This block joins a prosthetic shin to its foot and holds the oil that damps the ankle. Datum is the ankle pivot, x forward, z up, in mm. A pyramid screws in on top at x -9, z 68 (M24 x 1, 9 long, M4 lock screw from the side). The foot's carrier turns 3 degrees toe-up and 6 down on a 10 mm pin; its pocket is 24.2 wide, its floor at z -11, and two flanged bushes 10 x 12 x 9 run between. At x -27 a 22 mm piston, 11 long, on a 12 mm rod that runs on 10 above it, moves 4.2 above an M24 x 1 cap 13 deep. Two M6 x 0.5 needles at x -38, y ±11, set from above, stand over 3 x 6 check valves. A 6 mm compensator piston moves 5. Each stride puts 1,400 N 115 ahead of the pivot or 67 behind; proof is 2,500 N. 1,200 a year, used in rain.

Many accurate bores in one strong block call for milling from 7075, then anodising.

At proof the heel gives 2,500 × 67 / 27 = 6.2 kN on 267 mm² of piston, or about 230 bar. The bore keeps 9 mm of wall behind it, and 2.5 mm toward the needles' bores and the lightening hole in front. The thinnest wall, 1.1 mm, parts it from the compensator's 2 mm oil way. There 230 bar bends it with 23 × 2² / (2 × 1.1²) = 38 MPa, which 7075 bears. The toe would load the oil with 223 bar at every stride, so the lug runs forward into a nose. It lands on the carrier's floor 25 to 33 mm ahead of the pivot and takes 5.6 kN metal to metal.

The lug is 22 mm wide, which leaves each bush flange 0.1 mm of play. At its root, where the body ends 19 mm ahead of the pivot and less at the sides, it is 28 mm long on average: 1,400 N × 111 mm / 2,875 mm³ = 54 MPa, before the notch effect. An R3 root and a brow in front keep the peak to an estimated 136 MPa, which is still to be tested.

Oil ways are straight 2 mm holes drilled from outside, with 3 mm seats for plugs. Holes that meet the round wall at a slant start on spot faces. Blind holes from above and below save weight.

The part in CadQuery (millimetres):

```python
"""Ankle body. Its origin lies 9 behind the pivot and 13 above it, on the body's underside; heights among the constants count from the ground, 83 under the pivot."""

import math
import cadquery as cq

DORSI = 3
PLANTAR = 6
DOME_R = 25
DOME_SINK = 15
SPIGOT_D, SPIGOT_L, FINE = 24, 9, 1  # M24 x 1
SPIGOT_SEAT = ((SPIGOT_D, SPIGOT_L + 1.5), (SPIGOT_D - FINE, SPIGOT_L + 3))
SHIM = (25, 35, 0.2)  # chosen so that the tightened pyramid stands square: a quarter turn is 0.25 of shim, and the set spans 0.3
LOCK_SCREW = (4, 8)
LOCK_DROP = 4.5
MOUTH_D = 35
MOUTH = math.sqrt(DOME_R ** 2 - MOUTH_D ** 2 / 4)
ANKLE_BEARING = (10, 12, 9)
DOWEL = 0.02
LEAD_IN = 0.5  # how much wider, on each side, the cone is that leads an O-ring into its bore
SPOT_LEAD = 1  # how far above its hole a spot face begins
OIL_BORE = 22
OIL_PISTON_H = 8
CAP_THREAD = 24
CAP_THREAD_L = 5.5
CAP_L = 13
CAP_SEAT = ((CAP_THREAD, CAP_THREAD_L + 1.5), (CAP_THREAD - FINE, CAP_THREAD_L + 3))
PLUG = (3, 3.4)
SMALL_CHECK = (3, 6)
MOUTH_HEIGHT, ANKLE_STEP, ANKLE_BOTTOM, ANKLE_R, ANKLE_REAR_R = 154, 139, 96, 22, 20
ANKLE_COLLAR_D, ANKLE_SHOULDER, ANKLE_BLEND, ANKLE_EDGE = 41, 146, 1, 1
ANKLE_TOP = MOUTH_HEIGHT - MOUTH + DOME_SINK
PIVOT = (9, 83)
DAMPER_X = -18
DAMPER_Z = 78
ANKLE_LUG_R = 10
ANKLE_LUG_W = 22
LUG_ROOT, LUG_CORNER, BROW = 3, 2, (6, 5)  # radii round the lug's root and on its rear edges; the brow, so far out and so high, lengthens that root
TOE_STOP, TOE_STOP_TOP = (34, 42), [(42.5, 80), (31, ANKLE_BOTTOM)]  # the lug's nose lands on the carrier between these x, and takes the toe's load off the oil
DAMPER_ROD = 12
DAMPER_HUB = (17, 1.5)
DAMPER_CLEAR = 0.3
ANKLE_HOLLOW = (3.5, 16, 40)
FLANK_HOLLOW = (-9, 15.5, 7, 38)
ADJUSTER_R = 15.5
ADJUSTER_ANGLE = 135
ADJUSTER_D = 6
ADJUSTER_BORE = 4
ADJUSTER_SEAT = 120.5
ADJUSTER_PROUD = 2
ADJUSTER_LIFT = 0.8
ADJUSTER_THREAD = 6
ADJUSTER_NECK = (3, 3.1)
ADJUSTER_SPARE = 0.6
ADJUSTER_PITCH = 0.5
KEEPER_PIN = (1.5, 10)
KEEPER_OFF = 2.3
ANKLE_PORT_D = 2
ANKLE_VENT = (2, 135)
ANKLE_STORE_AT = (-9, -15.5)
ANKLE_STORE_D = 6
ANKLE_STORE_SCREW = (8, 6)
ANKLE_STORE_TOP = 121
ANKLE_STORE_PORT = 118.6
ANKLE_STORE_VENT = (1.5, 13)
VENT_X = -1.5
VENT_SLANT = 25
STORE_SPOT, KEEPER_SPOT, VENT_SPOT = (4, 3.2), (2.5, 0.6), (2.5, 0.7)  # spot faces for the holes that meet the body at a slant: diameter, depth
ANKLE_ARM, PIN_DROP = PIVOT[0] - DAMPER_X, PIVOT[1] - DAMPER_Z
pin_height = lambda toe_down: PIVOT[1] + (ANKLE_ARM * math.sin(math.radians(toe_down)) - PIN_DROP) / math.cos(math.radians(toe_down))
DAMPER_STROKE, DAMPER_FLOOR = pin_height(PLANTAR) - pin_height(-DORSI), ANKLE_BOTTOM + CAP_L
DAMPER_ROOF = DAMPER_FLOOR + DAMPER_CLEAR + OIL_PISTON_H + 2 * DAMPER_HUB[1] + DAMPER_STROKE
CARRIER_FLOOR = 72


def polar(r, degrees, about=(0, 0)):
    return about[0] + r * math.cos(math.radians(degrees)), about[1] + r * math.sin(math.radians(degrees))


def turned(at, along, *points):
    """A round piece, from (diameter, z) corners, with its axis along that direction."""
    half = cq.Workplane("XZ").polyline([(d / 2, z) for d, z in points]).close()
    piece = half.revolve(360, (0, 0, 0), (0, 1, 0)).val()
    return piece.moved(cq.Location(cq.Plane(at, normal=along)))


def drill(at, along, *steps, point=140, lead=0):
    """A stepped hole: (diameter, depth) for each step; it starts with a lead-in and ends in the drill's point, as each step of a twist drill (118) does."""
    (d, depth), slope = steps[-1], 1 / math.tan(math.radians(point / 2))
    points = [(0, -0.5), (steps[0][0] + 2 * lead, -0.5), (steps[0][0] + 2 * lead, 0)]
    for k, (size, end) in enumerate(steps):
        start = points[-1][1] + (points[-1][0] - size) / 2 * slope * (point == 118) if k else lead
        points += [(size, start), (size, end)]
    return turned(at, along, *dict.fromkeys([*points, (0, depth + d / 2 * slope)]))


def lead_in(at, along, d, depth, width=LEAD_IN, angle=30):
    """The cone that leads an O-ring into a bore which begins at that depth."""
    end = depth + width / math.tan(math.radians(angle))
    return turned(at, along, (0, depth), (d + 2 * width, depth), (d, end), (0, end))


def spot_face(hole, d, depth):
    """The flat on which a hole starts where the face slopes: its diameter, and its depth from the hole's start."""
    at, along = cq.Vector(*hole[0]), cq.Vector(*hole[1])
    return (at - along * SPOT_LEAD).toTuple(), hole[1], (d, SPOT_LEAD + depth)


def tapped(d, pitch, screw):
    """The steps of a blind thread for a screw that goes in so far."""
    return (d, screw + 1.5 * pitch), (round(d - pitch, 1), screw + 3.2 * pitch)


def lock_thread(z, angle, surface):
    """The thread for a pyramid's lock screw, from the surface at that radius into the pyramid's seat."""
    return (*polar(surface, angle), z), (*polar(-1, angle), 0), (LOCK_SCREW[0], surface - SPIGOT_D / 2 + 2)


def ankle_outline():
    """The ankle body from above."""
    lean = math.degrees(math.acos((ANKLE_REAR_R - ANKLE_R) / -DAMPER_X))
    a, b, c = (polar(ANKLE_R, t) for t in (-lean, 0, lean))
    d, e, f = (polar(ANKLE_REAR_R, t, (DAMPER_X, 0)) for t in (lean, 180, -lean))
    return cq.Workplane("XY").moveTo(*a).threePointArc(b, c).lineTo(*d).threePointArc(e, f).close()


def brow(height):
    """The ankle body's outline with the brow ahead of it, drawn out to that height."""
    front = cq.Workplane("XY", origin=(BROW[0] / 2, 0, 0)).slot2D(BROW[0] + 2 * ANKLE_R, 2 * ANKLE_R).extrude(height)
    return ankle_outline().extrude(height).union(front)


ADJUSTERS = [polar(ADJUSTER_R, side * ADJUSTER_ANGLE, (DAMPER_X, 0)) for side in (-1, 1)]
ADJUSTER_HOLE = ((ADJUSTER_D, 6.5), (ADJUSTER_D - ADJUSTER_PITCH, 9), (ADJUSTER_BORE, ANKLE_STEP - ADJUSTER_SEAT), (SMALL_CHECK[0], ANKLE_STEP - DAMPER_FLOOR - 1))
ANKLE_PLUG = (PLUG[0], 1.8)
ANKLE_PORTS = [((*polar(ANKLE_REAR_R, side * ADJUSTER_ANGLE, (DAMPER_X, 0)), z - ANKLE_BOTTOM), (*polar(-1, side * ADJUSTER_ANGLE), 0), ANKLE_PLUG, (ANKLE_PORT_D, 10))
               for side in (-1, 1) for z in (DAMPER_FLOOR + 1.2, DAMPER_ROOF - 1.2)]
STORE_WAY = (cq.Vector(*ANKLE_STORE_AT) - cq.Vector(*ADJUSTERS[0])).normalized()
STORE_MOUTH = cq.Vector(*ADJUSTERS[0], ANKLE_STORE_PORT - ANKLE_BOTTOM) - STORE_WAY * 8
ANKLE_STORE_WAY = (STORE_MOUTH.toTuple(), STORE_WAY.toTuple(), (PLUG[0], 5), (ANKLE_PORT_D, 8 + math.dist(ANKLE_STORE_AT, ADJUSTERS[0]) - 1))
ANKLE_STORE_BORE = (*tapped(ANKLE_STORE_SCREW[0], 1.25, ANKLE_STORE_SCREW[1]), (ANKLE_STORE_D, ANKLE_STORE_TOP - ANKLE_BOTTOM))
DAMPER_BORE = (*CAP_SEAT, (OIL_BORE, DAMPER_ROOF - ANKLE_BOTTOM), (DAMPER_ROD, ANKLE_STEP - ANKLE_BOTTOM - 3))
ANKLE_BREATHERS = [((DAMPER_X - ANKLE_REAR_R, 0, ANKLE_VENT[1] - ANKLE_BOTTOM), (1, 0, 0), (ANKLE_VENT[0], ANKLE_REAR_R - 4)),  # over the piston's stub
                   ((VENT_X, ANKLE_STORE_AT[1], 0), (-math.sin(math.radians(VENT_SLANT)), 0, math.cos(math.radians(VENT_SLANT))), ANKLE_STORE_VENT)]  # under the compensator, from below
ANKLE_LOCK = lock_thread(ANKLE_TOP + SHIM[2] - LOCK_DROP - ANKLE_BOTTOM, -90, ANKLE_R)
ADJUSTER_TOP = ANKLE_STEP + ADJUSTER_PROUD - ADJUSTER_SEAT - ADJUSTER_LIFT
COLLAR_TOP = ADJUSTER_TOP - ADJUSTER_THREAD - ADJUSTER_NECK[1]
KEEPER_Z = ADJUSTER_SEAT + ADJUSTER_LIFT + COLLAR_TOP + ADJUSTER_SPARE + KEEPER_PIN[0] / 2 - ANKLE_BOTTOM
KEEPER_HOLES = [((x - 0.7 * KEEPER_PIN[1], y - math.copysign(KEEPER_OFF, y), KEEPER_Z), (1, 0, 0), (KEEPER_PIN[0] - DOWEL, KEEPER_PIN[1] + 0.6)) for x, y in ADJUSTERS]
ANKLE_SPOTS = [spot_face(ANKLE_STORE_WAY, *STORE_SPOT), spot_face(ANKLE_BREATHERS[1], *VENT_SPOT), *(spot_face(hole, *KEEPER_SPOT) for hole in KEEPER_HOLES)]


def lug_outline():
    """The corners of the ankle's lug ahead of its round, from under the pivot: the pad that meets the carrier's floor, then the nose."""
    pad = [polar(x - PIVOT[0], DORSI, polar(PIVOT[1] - CARRIER_FLOOR, DORSI - 90, PIVOT)) for x in TOE_STOP]
    return [(x, z - ANKLE_BOTTOM) for x, z in ((PIVOT[0], PIVOT[1] - ANKLE_LUG_R), *pad, *TOE_STOP_TOP)]


def lug_room():
    """The lug's flanks and rear face, with the radius that joins them to the body."""
    lug = (
        cq.Workplane("XY", origin=(PIVOT[0] - ANKLE_LUG_R, 0, -2 * ANKLE_R))
        .box(TOE_STOP[1] + 6, ANKLE_LUG_W, 2 * ANKLE_R, centered=(False, True, False))
        .edges("|Z")
        .fillet(LUG_CORNER)
    )
    root = cq.selectors.BoxSelector((-3 * ANKLE_R, -ANKLE_R, -0.5), (3 * ANKLE_R, ANKLE_R, 0.5), boundingbox=True)
    return (
        cq.Workplane("XY")
        .box(8 * ANKLE_R, 4 * ANKLE_R, 1, centered=(True, True, False))
        .union(lug)
        .edges(root)
        .fillet(LUG_ROOT)
    )


step, top, pivot = ANKLE_STEP - ANKLE_BOTTOM, ANKLE_TOP - ANKLE_BOTTOM, PIVOT[1] - ANKLE_BOTTOM
rear = PIVOT[0] - ANKLE_LUG_R
nose = (
    cq.Workplane("XZ")
    .polyline([*lug_outline(), (rear - 2 * LUG_ROOT, 0), (rear - 2 * LUG_ROOT, pivot), (PIVOT[0], pivot)])
    .close()
    .extrude(ANKLE_R, both=True)
)
body = (
    cq.Workplane("XZ")
    .center(PIVOT[0], pivot)
    .circle(ANKLE_LUG_R)
    .extrude(ANKLE_R, both=True)
    .union(nose)
    .intersect(lug_room())
)
body = body.cut(cq.Workplane("XY").rect(4 * ANKLE_R, 4 * ANKLE_R).extrude(-0.5).cut(brow(-0.5)))
body = (
    body.union(brow(BROW[1]))
    .union(ankle_outline().extrude(step))
    .faces(">Z").edges().fillet(ANKLE_BLEND)
    .union(cq.Workplane("XY").circle(ANKLE_R).extrude(ANKLE_SHOULDER - ANKLE_BOTTOM))
    .faces(">Z").edges().fillet(ANKLE_BLEND)
    .union(cq.Workplane("XY").circle(ANKLE_COLLAR_D / 2).extrude(top))
    .faces(">Z").edges().chamfer(ANKLE_EDGE)
)

for side in (-1, 1):
    body = body.cut(drill((PIVOT[0], side * ANKLE_LUG_W / 2, pivot), (0, -side, 0), (ANKLE_BEARING[1], ANKLE_LUG_W / 2), lead=0.5))
body = body.cut(drill((0, 0, top), (0, 0, -1), *SPIGOT_SEAT, point=180, lead=0.3))
body = body.cut(drill((ANKLE_HOLLOW[0], 0, top), (0, 0, -1), ANKLE_HOLLOW[1:]))
body = body.cut(drill((*FLANK_HOLLOW[:2], 0), (0, 0, 1), FLANK_HOLLOW[2:]))
body = body.cut(drill((DAMPER_X, 0, 0), (0, 0, 1), *DAMPER_BORE, point=180, lead=0.3))
for (_, depth), (d, _) in zip(DAMPER_BORE[1:], DAMPER_BORE[2:]):
    body = body.cut(lead_in((DAMPER_X, 0, 0), (0, 0, 1), d, depth))
body = body.cut(drill((*ANKLE_STORE_AT, 0), (0, 0, 1), *ANKLE_STORE_BORE, point=180))
body = body.cut(lead_in((*ANKLE_STORE_AT, 0), (0, 0, 1), ANKLE_STORE_D, ANKLE_STORE_BORE[1][1], (ANKLE_STORE_BORE[1][0] - ANKLE_STORE_D) / 2, 45))
for x, y in ADJUSTERS:
    body = body.cut(drill((x, y, step), (0, 0, -1), *ADJUSTER_HOLE))
    body = body.cut(lead_in((x, y, step), (0, 0, -1), ADJUSTER_BORE, ADJUSTER_HOLE[1][1], (ADJUSTER_HOLE[1][0] - ADJUSTER_BORE) / 2, 45))
for spot in ANKLE_SPOTS:
    body = body.cut(drill(*spot, point=180))
for hole in (*ANKLE_PORTS, ANKLE_STORE_WAY, *ANKLE_BREATHERS, *KEEPER_HOLES, ANKLE_LOCK):
    body = body.cut(drill(*hole, point=118))

result = body
```
